This nut clamps a ball screw's bearing stack and must stay put through 3,840 N thrust reversals at up to 3,000 rpm. It runs on the screw's M15 x 1 thread and presses on a collar 20 outside, whose face lies 0.6 inside a 28 mm bore; a coupling hub begins 9 from that face, so everything must fit between. A fitter tightens it with an ordinary spanner and locks it from above without harming the fine thread. The yearly number is 1,000, for dry indoor machines.

Nine millimetres are free, so the nut is 8 thick and keeps 1 from the hub. Less 0.5 of chamfer at each end, about seven pitches carry the load. An outside of 25 leaves 1.5 all round in the 28 bore and still covers the collar's face.

What matters most is that the clamping face runs square to the thread, or it would bend the screw. Both are turned in one chucking, from C45 bar. Two flats, 22 apart, are then milled for the spanner, and the nut is blackened.

Only the clamping face is turned with the thread. If both faces looked alike, the nut could go on backwards and bend the screw, so the other face has a turned groove, 1 wide and 0.3 deep on a 19 circle; the fitter keeps the groove toward the coupling hub.

One radial M4 hole, midway along and between the flats, takes a set screw 4 long with a brass tip. The wall there is 5, so the screw sits 1 below the surface and can't catch anything as it spins. The soft tip grips the thread without bruising it, and the nut can be taken off again.

The part in CadQuery (millimetres):

```python
"""Locknut. M15 x 1, with two spanner flats and a hole for an M4 set screw.

Its grooved end, toward the coupling hub, lies on z = 0; the face at z = 8 clamps the collar.
"""

import cadquery as cq

MOUTH = 0.3  # a ring's usual chamfer; this nut takes LEAD_IN instead
LEAD_IN = 0.5  # chamfer at both ends of the nut's bore and outside
JOURNAL_D = 15
LOCKNUT_D, LOCKNUT_AF, LOCKNUT_T = 25, 22, 8
MARK_D, MARK_W, MARK_DEPTH = 19, 1, 0.3  # groove that tells the hub's end from the clamping face


def ring(bore, outside, width, edge=MOUTH):
    """A ring on z = 0 with all four edges broken."""
    return (
        cq.Workplane("XY")
        .circle(outside / 2)
        .circle(bore / 2)
        .extrude(width)
        .edges("%CIRCLE")
        .chamfer(edge)
    )


flats = cq.Workplane("XY").rect(LOCKNUT_AF, 2 * LOCKNUT_D).extrude(LOCKNUT_T)
screw_hole = cq.Workplane("XZ", origin=(0, 0, LOCKNUT_T / 2)).circle(2).extrude(-LOCKNUT_D)
groove = (
    cq.Workplane("XY")
    .circle((MARK_D + MARK_W) / 2)
    .circle((MARK_D - MARK_W) / 2)
    .extrude(MARK_DEPTH)
)

nut = (
    ring(JOURNAL_D, LOCKNUT_D, LOCKNUT_T, LEAD_IN)
    .intersect(flats)
    .cut(screw_hole)
    .cut(groove)
)

result = nut
```
